Each eye of a toy robot has a glowing pupil, lit by a blue LED on a circuit board below. Taking the board's upper face as zero, the eye's shell has its inner face at 7.5 mm and its outer face at 8.8 mm, with a hole of 3.7 mm straight above the LED. The inner face is flat for 2.2 mm round the hole's axis. Keep the first 1.5 mm above the board free for the LED. The part that brings the light up must spread it evenly over the pupil and must not come out into a child's hand. 100,000 are needed a year, two for each robot.

A solid rod of diffusing polycarbonate carries the light up and scatters it, so the pupil glows as a disc and not as a point. It is moulded.

The top 1.3 mm is 3.6 mm across. It fills the hole with 0.1 mm to spare and ends flush with the eye.

Below that the rod widens to 4.3 mm. This shoulder bears on the inside of the shell, so the pipe cannot be pulled out, and it gives a face to weld. It could hardly be wider, since the flat land is only 4.4 mm across.

The foot ends 2.1 mm above the board, clear of the LED, and is 4.2 mm wide to catch its light. The slight taper lets the rod leave its mould, which parts at the shoulder.

CAD program (CadQuery, mm):

```python
"""Light pipe. Carries an eye LED's light up to the pupil. z = 0 lies 35.6 below the board's upper face."""

import math
import cadquery as cq

DRAFT = 0.6
EYE_Z = 44.4
EYE_WALL = 1.3
PUPIL_D = 3.6
BOARD_Z = 34
BOARD_T = 1.6
BOARD_TOP = BOARD_Z + BOARD_T


def lean(height):
    """How far a drafted wall leans over a height."""
    return abs(height) * math.tan(math.radians(DRAFT))


root = EYE_Z - EYE_WALL
tip = BOARD_TOP + 2.1
tip_r = (PUPIL_D + 0.6) / 2

pipe = (
    cq.Workplane("XZ")
    .polyline(
        [
            (0, tip),
            (tip_r, tip),
            (tip_r + lean(tip - root), root),
            (PUPIL_D / 2, root),
            (PUPIL_D / 2, EYE_Z),
            (0, EYE_Z),
        ]
    )
    .close()
    .revolve(360, (0, 0, 0), (0, 1, 0))
)

result = pipe
```
